One of a robot gripper's two jaws has no drive of its own and must copy its partner in mirror image. It turns on a 6.1 mm bush with 6.7 mm of length for it, and the partner's pivot is 42 mm to the side; the partner has teeth of module 1 and 20 degrees on a 42 mm pitch circle, and on its rear side a second toothed sector with its tips at 19.8 mm radius. Together they grip a round piece, 35 mm across, centred midway between the pivots and 30 mm ahead. The jaws open 49 degrees each and must be stopped mechanically at 51, before any teeth part; this jaw carries up to 1.1 N m in a short stall, when it alone is blocked, and 100 a year are needed.

Copying the partner one to one means equal gears, so this jaw has seven teeth of a 42-tooth wheel. They span 60 degrees, enough for the 51 degrees of travel. At 1.1 N m a tooth sees 1.1 / 0.021 = 52 N. Over a 6.35 mm face, with a form factor of 0.4, that is about 21 MPa, which ABS can bear for a short stall. Teeth, finger and bore are routed from one piece of 6.35 mm sheet, which leaves 0.35 mm of end play on the bush.

The finger is 60 mm long, with a hollow of 16 mm radius. That is slightly tighter than the piece, so the piece rests on the hollow's two edges while the jaws are still about 5 degrees open. The front edges reach round the front of the piece and keep it from slipping out.

A horn beside the last tooth provides the stop. Its face is hollowed to 19.8 mm radius, so at 51 degrees it lies on the tips of the partner's second sector and doesn't dig into one tooth.

The part in CadQuery (millimetres):

```python
"""Idle jaw."""

import math
import cadquery as cq


class Gear:
    def __init__(self, teeth, module, pressure_angle, shift, backlash, tip, root):
        self.teeth, self.module, self.pressure_angle = teeth, module, pressure_angle
        self.shift, self.backlash = shift, backlash
        self.tip, self.root = tip, root


SPARE_HOLE = 2.5
MESH = Gear(42, 1.0, 20.0, 0.0, 0.12, 22.0, 19.6)
SECTOR = Gear(30, 1.25, 25.0, -0.1, 0.1, 19.8, 17.0)
MESH_COUNT = 7
JAW_X = MESH.teeth * MESH.module / 2
JAW_T = 6.35
JAW_BORE = 6.2
JAW_STOP, HORN_FACE, HORN_W = 51.0, (20.0, 41.0), 6.0
JAW_L, JAW_HUB_R, JAW_SEAT_R, JAW_SEAT_Y, JAW_GAP = 60.0, 9.0, 16.0, -29.5, 0.05
JAW_HOLE, JAW_NOTCH = (-10.5, -47.5), (3.6, -52.0)


def polar(r, angle):
    return r * math.cos(math.radians(angle)), r * math.sin(math.radians(angle))


def tooth_gap(gear):
    """The room between two involute teeth, about the x axis."""
    pitch_r, alpha = gear.teeth * gear.module / 2, math.radians(gear.pressure_angle)
    base_r, involute = pitch_r * math.cos(alpha), lambda a: math.tan(a) - a

    def flank(r, side):
        tooth = (math.pi / 2 + 2 * gear.shift * math.tan(alpha) - gear.backlash / gear.module) / gear.teeth + involute(alpha) - involute(math.acos(min(base_r / r, 1)))
        return polar(r, side * math.degrees(math.pi / gear.teeth - tooth))

    low, high = pitch_r + (gear.shift - 1) * gear.module, gear.tip + 0.2 * gear.module
    return (
        cq.Workplane("XY")
        .moveTo(*flank(low, -1))
        .threePointArc(flank((low + pitch_r) / 2, -1), flank(pitch_r, -1))
        .threePointArc(flank((pitch_r + high) / 2, -1), flank(high, -1))
        .threePointArc((high, 0), flank(high, 1))
        .threePointArc(flank((pitch_r + high) / 2, 1), flank(pitch_r, 1))
        .threePointArc(flank((low + pitch_r) / 2, 1), flank(low, 1))
        .threePointArc((gear.root, 0), flank(low, -1))
        .close()
        .extrude(-JAW_T)
    )


def sector(gear, first_gap, count):
    """count teeth, clockwise from the gap at that angle."""
    step = 360 / gear.teeth
    span = count * step
    teeth = (
        cq.Workplane("XY")
        .lineTo(*polar(gear.tip, first_gap - span))
        .threePointArc(polar(gear.tip, first_gap - span / 2), polar(gear.tip, first_gap))
        .close()
        .extrude(-JAW_T)
    )
    gap = tooth_gap(gear)
    for i in range(count + 1):
        teeth = teeth.cut(gap.rotate((0, 0, 0), (0, 0, 1), first_gap - i * step))
    return teeth


def stop_horn(last_gap):
    """Follows the idle jaw's last tooth; at JAW_STOP its hollow face lies on the tips of the other jaw's sector."""
    other = cq.Vector(*polar(2 * JAW_X, 180 - JAW_STOP))
    face = [other + cq.Vector(*polar(SECTOR.tip, a - JAW_STOP)) for a in (HORN_FACE[0], sum(HORN_FACE) / 2, HORN_FACE[1])]
    corner = face[-1] + cq.Vector(*polar(HORN_W, HORN_FACE[1] - JAW_STOP - 20))
    return (
        cq.Workplane("XY")
        .moveTo(face[0].x, face[0].y)
        .threePointArc(face[1], face[2])
        .lineTo(corner.x, corner.y)
        .lineTo(*polar(JAW_HUB_R - 1, 40))
        .lineTo(0, 0)
        .lineTo(*polar(MESH.root, last_gap))
        .lineTo(*polar(MESH.root, last_gap - 6))
        .close()
        .extrude(-JAW_T)
    )


def jaw():
    """About the pivot; the finger points to -y and closes on x = -JAW_X."""
    step, shut = 360 / MESH.teeth, JAW_GAP - JAW_X
    first_gap = 180 + 0.75 * step
    cusp = (-JAW_X + polar(JAW_SEAT_R, 30)[0], JAW_SEAT_Y + polar(JAW_SEAT_R, 30)[1])
    seat_mid = (-JAW_X + polar(JAW_SEAT_R, -30)[0], JAW_SEAT_Y + polar(JAW_SEAT_R, -30)[1])
    seat_end = (shut, JAW_SEAT_Y - JAW_SEAT_R)
    heel, last_gap = polar(MESH.root, first_gap), first_gap - MESH_COUNT * step
    finger = (
        cq.Workplane("XY")
        .moveTo(JAW_HUB_R, 0)
        .threePointArc((7.2, -23), (-1, -43))
        .threePointArc((-9.5, -53.6), (shut, -JAW_L))
        .lineTo(*seat_end)
        .threePointArc(seat_mid, cusp)
        .threePointArc((-6.3, -14), (-4.2, -7.5))
        .threePointArc((-4.4, -4.9), (-6.6, heel[1]))
        .lineTo(*heel)
        .lineTo(0, 0)
        .close()
        .extrude(-JAW_T)
    )
    hub = cq.Workplane("XY").circle(JAW_HUB_R).extrude(-JAW_T)
    holes = (
        cq.Workplane("XY")
        .circle(JAW_BORE / 2)
        .moveTo(*JAW_HOLE)
        .circle(SPARE_HOLE / 2)
        .moveTo(shut, JAW_NOTCH[1])
        .circle(JAW_NOTCH[0] / 2)
        .extrude(-JAW_T)
    )
    return (
        finger.union(hub)
        .union(sector(MESH, first_gap, MESH_COUNT))
        .union(stop_horn(last_gap))
        .cut(holes)
    )


result = jaw().mirror("YZ")
```
